A toothed belt drives a robot's wrist on the outside of an aluminium fork. Cover it: the hall is dusty, bags brush past, and fingers must stay out.

Datum: the wrist axis on the fork's flat outer face; x runs forward. The face has a round nose of 138.3 mm radius about the axis and narrows to 191 mm wide at x = −414.3. It has M6 threads at (−380, ±86), (−170, ±109) and (128, 0).

Under the cover are a pulley on the axis and one at x = −325; their end screws stand 56.3 mm high. Round the second lies its motor's plate, 136 mm long in x and 142 mm wide, with screw heads 17.5 mm high; it slides 4 mm either way along x to tension the belt. Round the axis lies a reducer flange 222 mm across, with screw heads 34 mm high. The belt must be reachable for tensioning. Keep the weight down, as it rides far out on the arm. 200 covers a year.

The cover is a deep, rounded shell with screw bosses. Sheet would need many welds, and a moulding or die-casting tool would not pay at 200 a year, so it is sand cast in A356 with 5 mm walls. No load asks for heat treatment.

It is 66 mm high. The roof's underside lies at 61 mm and clears the pulley screws by 4.7 mm. The outline stays at least 0.3 mm inside the fork's edge, whose draft takes the rest of the 1 mm allowed, and an 18 mm radius round the top lets bags slide past. Toward the root the roof slopes down. A slope cut through the finished radius would leave a sharp edge, 47 mm high across the root end and rising along both sides, where a bag can catch and tear. So the same radius runs round the slope too, 18 mm outside and 13 mm inside, which keeps the 5 mm wall.

Five bosses, 24 mm across at the top and 20.5 mm at the joint, stand over the threads; the front one passes the reducer's flange by 6 mm. The screw heads are sunk 28 mm, so M6 × 50 screws do. Removing them frees the whole belt drive. Only the joint face is milled.

CAD program (CadQuery, mm):

```python
"""Belt cover."""

import math
import cadquery as cq

DRAFT = 1.5

FOREARM_L = 1735
FOREARM_TO = 1320
FORK_ROOT = FOREARM_TO - FOREARM_L
FAR_R = 139
ROOT_HALF = 96
COVER_WALL = 5
FAR_COVER_H = 66
COVER_BOSS_D = 24
COVER_RAMP = 80
FAR_COVER_HOLES = [(-380, -86), (-380, 86), (-170, -109), (-170, 109), (128, 0)]  # M6 screws


def polar(radius, angle):
    return radius * math.cos(angle), radius * math.sin(angle)


def cheek_outline(nose, inset=0.0, corner=22):
    """A wrist cheek or its cover, from the fork's root round the wrist axis."""
    x, y = FORK_ROOT + corner, ROOT_HALF - corner
    r0, r1 = nose - inset, corner - inset
    way = math.atan2(y, x) - math.acos((r0 - r1) / math.hypot(x, y))
    ax, ay = polar(r0, way)
    bx, by = polar(r1, way)
    mx, my = polar(r1, (way + math.pi) / 2)
    return (
        cq.Workplane("XY")
        .moveTo(ax, -ay)
        .threePointArc((r0, 0), (ax, ay))
        .lineTo(x + bx, y + by)
        .threePointArc((x + mx, y + my), (x - r1, y))
        .lineTo(x - r1, -y)
        .threePointArc((x + mx, -y - my), (x + bx, -y - by))
        .close()
    )


def dome(nose, height, inset=0.0):
    """A wrist cover's body, which runs down to the fork's root."""
    ramp = (
        cq.Workplane("XZ")
        .polyline([
            (FORK_ROOT - 1, height - 20 - inset),
            (FORK_ROOT + COVER_RAMP, height + 1 - inset),
            (FORK_ROOT - 1, height + 1),
        ])
        .close()
        .extrude(FAR_R, both=True)
    )
    return (
        cheek_outline(nose, inset + 1)
        .extrude(height - inset, taper=DRAFT)
        .cut(ramp)
        .edges()
        .filter(lambda edge: edge.Center().z > 0.6 * height)
        .fillet(18 - inset)  # round the roof and its slope, so that no bag catches
    )


def cover_room(nose, height, spots):
    """The room in a cover, less a boss for each screw."""
    top_r = COVER_BOSS_D / 2
    boss = cq.Solid.makeCone(top_r - height * math.tan(math.radians(DRAFT)), top_r, height)
    bosses = cq.Workplane("XY").pushPoints(spots).eachpoint(lambda loc: boss.moved(loc))
    return dome(nose, height, COVER_WALL).cut(bosses)


def cover_casting(nose, height, spots):
    return dome(nose, height).cut(cover_room(nose, height, spots))


cover = (
    cover_casting(FAR_R, FAR_COVER_H, FAR_COVER_HOLES)
    .copyWorkplane(cq.Workplane("XY", origin=(0, 0, FAR_COVER_H)))
    .pushPoints(FAR_COVER_HOLES)
    .cboreHole(6.6, 11, FAR_COVER_H - 38)
)

result = cover
```
